You are designing the moving part of a jug's pour valve. It hangs in the stopper and closes upward, pulled by a spring. Zero is the seat's face; its opening is 28 mm and its flat reaches to 34 mm diameter.

A separate rubber seal, 34 mm outside, will be stretched round your rim and bridges the 1.7 mm up to the seat. Above the seat you run in a 6.4 mm guide from +2, then through an O-ring 6 × 1.5 in an 8.5 mm gland, centred at +8.4. At +24 a spring retainer with a 2 mm floor sits on your end, held by a 2.9 × 9.5 tapping screw. Below the seat there is a 44 mm bore, 18 mm deep.

The spring pulls with 11.5 N and steam adds 0.3 bar. The stroke is 3.3 mm. The drink below is at up to 100 °C, and little heat should pass upward. We make 200,000 a year.

Heat on one side and steam behind it would warp a plain plastic disc, and then it leaks. The 31 mm disc, 2 mm thick, therefore has a ring wall below it, 26.4 mm across and 8.3 mm deep, with six ribs inside. A cap closes this cell, and its still air also slows the heat.

The stem is moulded in one with the disc, in PP. It is 6.2 mm thick at its foot and tapers slightly to 5.7 mm, which is the draft it needs. At the O-ring it is 6.0 mm, so the ring is squeezed by 17%. The mould opens along the stem, so no parting line crosses the O-ring's path.

To keep the walls even, the stem is hollow from both ends, with a 2 mm web between. The upper hole, 2.2 mm wide and 9.5 mm deep, is the pilot for the tapping screw, of which 7.5 mm enters.

The model, in FreeCAD:

```python
"""Valve. A disc on a stem. The ribbed cell under it keeps it flat in the steam, and the heat in the jug.
Here z = 0 lies 1 mm below the seat's face."""

from math import radians, tan

import FreeCAD as App
import Part
from FreeCAD import Vector

WALL = 2
RIB_T = 1.4
DRAFT = 1
LEAD = 0.4
SEAT_R = 14
DISC_R, DISC_Z = SEAT_R + 1.5, -0.7
CELL_R, CELL_Z, CELL_RIBS = 13.2, -11, 6  # the ribbed air cell under the disc
STEM_R, STEM_Z, STEM_CORE_R, STEM_WEB_Z = 3.1, 25, 1.4, 15.5  # hollow from both ends
STEM_PILOT_D = 2.2


def lean(height, angle=DRAFT):
    return height * tan(radians(angle))


def circles(shape, radius):
    return [e for e in shape.Edges if isinstance(e.Curve, Part.Circle) and abs(e.Curve.Radius - radius) < 1e-4]


under, hub = DISC_Z - WALL, CELL_Z + WALL
tip_r = STEM_R - lean(STEM_Z - DISC_Z, 0.51)
core = [(0, STEM_WEB_Z - WALL), (STEM_CORE_R - 0.2, STEM_WEB_Z - WALL), (STEM_CORE_R, under), (STEM_CORE_R + 0.6, under - 1), (STEM_CORE_R + 0.7, hub)]
cell = [(STEM_R + 0.3, hub), (STEM_R + 0.4, under), (CELL_R - WALL - 0.1, under), (CELL_R - WALL, hub), (CELL_R - WALL, CELL_Z + LEAD), (CELL_R - WALL + LEAD, CELL_Z), (CELL_R - 0.15, CELL_Z), (CELL_R, under)]
disc = [(DISC_R, under), (DISC_R, DISC_Z)]
stem = [(STEM_R, DISC_Z), (tip_r, STEM_Z), (STEM_PILOT_D / 2 + 0.1, STEM_Z), (STEM_PILOT_D / 2, STEM_WEB_Z), (0, STEM_WEB_Z)]

points = [Vector(x, 0, z) for x, z in [*core, *cell, *disc, *stem]]
profile = Part.Face(Part.makePolygon(points + points[:1]))
body = profile.revolve(Vector(0, 0, 0), Vector(0, 0, 1), 360)
body = body.makeFillet(0.3, circles(body, DISC_R))  # rim of the disc
body = body.makeFillet(1, circles(body, STEM_R))  # root of the stem
body = body.makeFillet(0.4, circles(body, tip_r))  # tip of the stem

# the wedge narrows along +Y, which is then turned to point down
rib_h = under - hub
inset = lean(rib_h)
x0, x1 = STEM_R - 0.2, CELL_R - WALL / 2 + 0.2
rib = Part.makeWedge(
    x0, 0, -RIB_T / 2, -RIB_T / 2 + inset, x0 + inset,
    x1, rib_h, RIB_T / 2, RIB_T / 2 - inset, x1 - inset,
)
rib = rib.rotated(Vector(0, 0, 0), Vector(1, 0, 0), -90).translated(Vector(0, 0, under))
ribs = [rib.rotated(Vector(0, 0, 0), Vector(0, 0, 1), i * 360 / CELL_RIBS) for i in range(CELL_RIBS)]

result = body.fuse(ribs).removeSplitter()
Part.show(result)
```
